A servo lies in the underside of a drone's right wing and needs a removable lid that also clears its moving linkage. Measure from the aileron's hinge axis and the plane of its horn. The bay reaches from 48 mm inboard to 19 mm outboard and from 15.5 to 64 mm ahead of the hinge, with 4 mm corners. Screw posts stand 43.5 mm inboard and 14.5 mm outboard, at 20 and 59.5 mm ahead. The servo's arm turns ±20° about an axis 45 mm ahead; its joint is 12 mm wide, from 3.8 mm inboard to 8.2 mm outboard. The screw's head and the nut, which ends 3.2 mm inboard, hang up to 17.3 mm below the hinge plane, and the cup between them 18.5 mm. From it a pushrod runs straight aft to the horn. The wing's skin lies about 11 mm below the hinge plane there. Airflow reaches 110 km/h, and 120 lids are needed a year.

The linkage hangs lower than the wing, so a flat lid can't cover it. I make a flush plate with a long blister, sintered from PA12, since the plate must also follow the wing's curve.

The plate is 1.6 mm thick and leaves a 0.3 mm gap all round the bay. The blister has a 1 mm wall and reaches 22 mm below the hinge plane, about 11 mm under the skin. Inside it is 16 mm wide round the 12 mm joint, with 2.5 mm below the cup. The floor's edges are rounded, which leaves about 1 mm at the nut and the screw's head.

Its front is rounded for the airflow. The rear is cut off open at the edge of the bay, because the pushrod leaves there for the horn.

Four countersunk 2 mm screws at the posts keep the heads flush, and undoing them exposes the whole servo.

The model, in FreeCAD:

```python
"""Right aileron cover."""

import math

import FreeCAD as App
import Part
from FreeCAD import Vector

CENTRE_CHORD = 300
TRAILING_SWEEP = 4.25
WING_FOIL = (0.125, 0.02)
SKIN, SKIN_SEAM = 0.7, 0.05
LAND = SKIN + SKIN_SEAM  # half the thickness of the leading and trailing edges
HORN_X = 1212
HINGE_Z = 3.1
AILERON = dict(chord=52)
BAY, BAY_SCREWS, COVER = (-48, 19, -64, -15.5), [(x, y) for x in (-43.5, 14.5) for y in (-59.5, -20)], 1.6
BLISTER_X, BLISTER_R, BLISTER_DEPTH = 2.5, 9, 22


def cos(angle):
    return math.cos(math.radians(angle))


def curve(points):
    spline = Part.BSplineCurve()
    spline.interpolate(Points=points, Parameters=[float(k) for k in range(len(points))])
    return spline.toShape()


def foil_point(foil, chord, s, side, inset=0):
    """(y, z) at the share s of the chord, on the upper (1) or lower (-1) side, so far under the outside."""
    def outside(s):
        half = 5 * foil[0] * (0.2969 * math.sqrt(s) - 0.126 * s - 0.3516 * s ** 2 + 0.2843 * s ** 3 - 0.1036 * s ** 4)
        return s * chord, chord * (4 * foil[1] * s * (1 - s) + side * half) + side * LAND

    (y, z), (y2, z2) = outside(s), outside(s + 1e-7)
    step = math.hypot(y2 - y, z2 - z)
    return (y if s == 1 else y + side * inset * (z2 - z) / step), z - side * inset * (y2 - y) / step


def foil_line(foil, chord, side, inset=0, last=1):
    return [foil_point(foil, chord, last * (1 - cos(90 * k / 14)) if k < 14 else last, side, inset) for k in range(15)]


def wing_chord(x):
    return CENTRE_CHORD - x * math.tan(math.radians(TRAILING_SWEEP))


def wing_section(x, inset=0, last=1):
    """The wing's outline at x, cut off at the share last of its chord."""
    upper, lower = ([Vector(x, y, z) for y, z in foil_line(WING_FOIL, wing_chord(x), side, inset, last)] for side in (1, -1))
    return Part.Wire([
        curve(upper),
        Part.LineSegment(upper[-1], lower[-1]).toShape(),
        curve(lower),
        Part.LineSegment(lower[0], upper[0]).toShape(),
    ])


def wing_solid(first, last, inset=0):
    return Part.makeLoft([wing_section(x, inset, 0.9 if inset else 1) for x in (first, last)], True, True)


def wing_height(x, y, side, inset=0):
    return foil_point(WING_FOIL, wing_chord(x), y / wing_chord(x), side, inset)[1]


AILERON_HINGE = App.Placement(
    Vector(HORN_X, wing_chord(HORN_X) - AILERON["chord"] / cos(TRAILING_SWEEP), HINGE_Z),
    App.Rotation(Vector(0, 0, 1), -TRAILING_SWEEP),
)


def bay_outline(grow, low, high):
    """A servo's opening, in the hinge frame, as an upright block."""
    block = Part.makeBox(
        BAY[1] - BAY[0] + 2 * grow, BAY[3] - BAY[2] + 2 * grow, high - low,
        Vector(BAY[0] - grow, BAY[2] - grow, low),
    )
    return block.makeFillet(4 + grow, [e for e in block.Edges if e.BoundBox.ZLength > 1])


def cover_screws(height):
    """Places of a cover's screws; height gives the underside at a point of the hinge frame."""
    return [Vector(x, y, height(x, y) + 0.25) for x, y in BAY_SCREWS]


def aileron_bay_height(x, y):
    p = AILERON_HINGE.multVec(Vector(x, y, 0))
    return wing_height(p.x, p.y, -1) - HINGE_Z


def aileron_bay_solid(inset):
    solid = wing_solid(HORN_X - 70, HORN_X + 40, inset)
    solid.Placement = AILERON_HINGE.inverse()
    return solid


def blister(inset):
    r = BLISTER_R - inset
    z = inset - BLISTER_DEPTH
    left, right = BLISTER_X - r, BLISTER_X + r
    front = BAY[2] + 2.5 + BLISTER_R
    back = BAY[2] + 2.5 + 90 - BLISTER_R
    slot = Part.Wire([
        Part.LineSegment(Vector(right, front, z), Vector(right, back, z)).toShape(),
        Part.Arc(Vector(right, back, z), Vector(BLISTER_X, back + r, z), Vector(left, back, z)).toShape(),
        Part.LineSegment(Vector(left, back, z), Vector(left, front, z)).toShape(),
        Part.Arc(Vector(left, front, z), Vector(BLISTER_X, front - r, z), Vector(right, front, z)).toShape(),
    ])
    bulge = Part.Face(slot).extrude(Vector(0, 0, BLISTER_DEPTH - 2 * inset))
    return bulge.makeFillet(r - 0.5, [e for e in bulge.Edges if e.CenterOfMass.z < z + 0.1])


def servo_cover(solid, height):
    """Flush plate with a blister over the arm and the pushrod."""
    cover = solid(0).fuse(blister(0)).removeSplitter()
    cover = cover.common(bay_outline(-0.3, -30, 0))
    cover = cover.cut(solid(COVER))
    cover = cover.cut(blister(1))
    for p in cover_screws(height):
        cover = cover.cut(Part.makeCylinder(1.1, 4, p))
        cover = cover.cut(Part.makeCone(2, 1.1, 0.9, p))
        cover = cover.cut(Part.makeCylinder(2, 2, p - Vector(0, 0, 2)))
    return cover.removeSplitter()


def make_left_aileron_cover():
    return servo_cover(aileron_bay_solid, aileron_bay_height)


part = make_left_aileron_cover()

result = part.mirror(Vector(0, 0, 0), Vector(1, 0, 0))
Part.show(result)
```
